The drain tap under a laboratory flask has a fixed housing in which a tapered glass plug turns. Datum: the point where the vertical flow axis crosses the plug's level axis.

- Plug: 1:10 on diameter, 16 mm at the datum, tapered over 22.5 mm each way; cross bore 2 mm. It may seat 0.75 mm deep or shallow and must still open fully.
- Retaining spring: presses with 6 N on a flat face 20.5 mm from the datum at the small end; its end coil is 16.5 mm outside, 14.7 mm inside.
- Drain tube above: borosilicate, 13 mm outside, 6 mm bore, ending 14 mm from the datum.
- Outlet tube below: borosilicate, 11 mm outside, 6 mm bore, ending 14 mm from the datum.
- Tight from vacuum to atmospheric pressure against solvents and acid, −40 to 200 °C.
- Loads: 200 N·mm from the plug; 5 N sideways 65.5 mm below the datum.
- 400 a year.

Both tubes are borosilicate and so is the barrel, which lets them be fused on. Heavy tube is tooled and beaded, and two ports are pulled out of its wall. After the tubes are on, the barrel is annealed, ground and lapped with its own plug, since a flame so near would spoil a finished seat.

The barrel is 41 mm long, so the plug's taper stands 2 mm proud at each end and wears no step. Throats of 3.5 mm over a 2 mm bore give the 0.75 mm of seating error each way. They widen to 6 mm only near the tube seams, which leaves solid glass round the seat.

The outside grows from 21 to 25 mm with the taper, keeping over 3 mm of wall. Beads of 23.5 and 27.5 mm stiffen the ends, and the smaller one leaves a flat for the spring. The knock bends the lower port to 5 × 51.5 / 119 = 2.2 MPa.

The model, in build123d:

```python
"""Barrel, with the datum at the origin. The plug's axis stands along z, large end up; the drain tube's port points to -x."""

from build123d import *

TAPER = 0.1  # 1:10 on the diameter
LEAD_IN = 0.6  # at the mouth of the taper
DRAIN_D = 13
TUBE_WALL = 2
OUTLET_TOP_D = 11
SEAT_D = 16
THROAT_D = 3.5
BARREL_L, BARREL_BEAD_W = 41, 5
BARREL_ENDS = [(-1, 21, 23.5), (1, 25, 27.5)]  # side, body and bead diameter
STUBS = [(-1, DRAIN_D), (1, OUTLET_TOP_D)]  # side and diameter
STUB_L, STUB_BORE, STUB_BLEND = 14, 6, 2


def corner(sketch, r, z):
    return sketch.vertices().sort_by_distance((r, z, 0))[0]


def half_section(corners):
    """A face from the axis out through corners (r, z) and back; a third number rounds that corner."""
    with BuildSketch() as sketch:
        Polygon((0, corners[0][1]), *[c[:2] for c in corners], (0, corners[-1][1]), align=None)
        for r, z, radius in (c for c in corners if len(c) == 3):
            fillet(corner(sketch, r, z), radius)
    return sketch.sketch


def turned(outside, room=None):
    """A round piece of glass about z, solid or hollow."""
    with BuildPart() as part:
        with BuildSketch(Plane.XZ):
            add(half_section(outside))
            if room:
                add(half_section(room), mode=Mode.SUBTRACT)
        revolve()
    return part.part


def ground_bore(radius, end, mouth, stock):
    """A taper along z from its small end up to its mouth, with a lead-in."""
    return [*[(radius(z) - stock, z) for z in (end, mouth - LEAD_IN)], (radius(mouth) + LEAD_IN, mouth)]


def seat_r(x):
    """Radius of the stopcock's taper at x from the cross bore."""
    return (SEAT_D + TAPER * x) / 2


def barrel_end(side, body_d, bead_d):
    """One beaded end of the barrel, in rising z."""
    end = side * BARREL_L / 2
    return [(body_d / 2, end - side * (BARREL_BEAD_W + 0.3), 0.8), (bead_d / 2, end - side * (BARREL_BEAD_W - 1.2), 2.4),
            (bead_d / 2, end, 2.4), (seat_r(end), end)][::side]


BARREL = [point for end in BARREL_ENDS for point in barrel_end(*end)]
STUB_ROOM = [(THROAT_D / 2, 0), (THROAT_D / 2, SEAT_D / 2 + TUBE_WALL, 2), (STUB_BORE / 2, STUB_L)]


def barrel_bore(stock=0):
    return ground_bore(seat_r, -BARREL_L / 2, BARREL_L / 2, stock)


with BuildPart() as barrel:
    add(turned(BARREL))
    for side, d in STUBS:
        with Locations(Rotation(0, side * 90, 0)):
            Cylinder(d / 2, STUB_L, align=(Align.CENTER, Align.CENTER, Align.MIN))
            fillet(barrel.edges(Select.NEW), STUB_BLEND)
            add(turned(STUB_ROOM), mode=Mode.SUBTRACT)
    add(turned(barrel_bore()), mode=Mode.SUBTRACT)

result = barrel.part
```
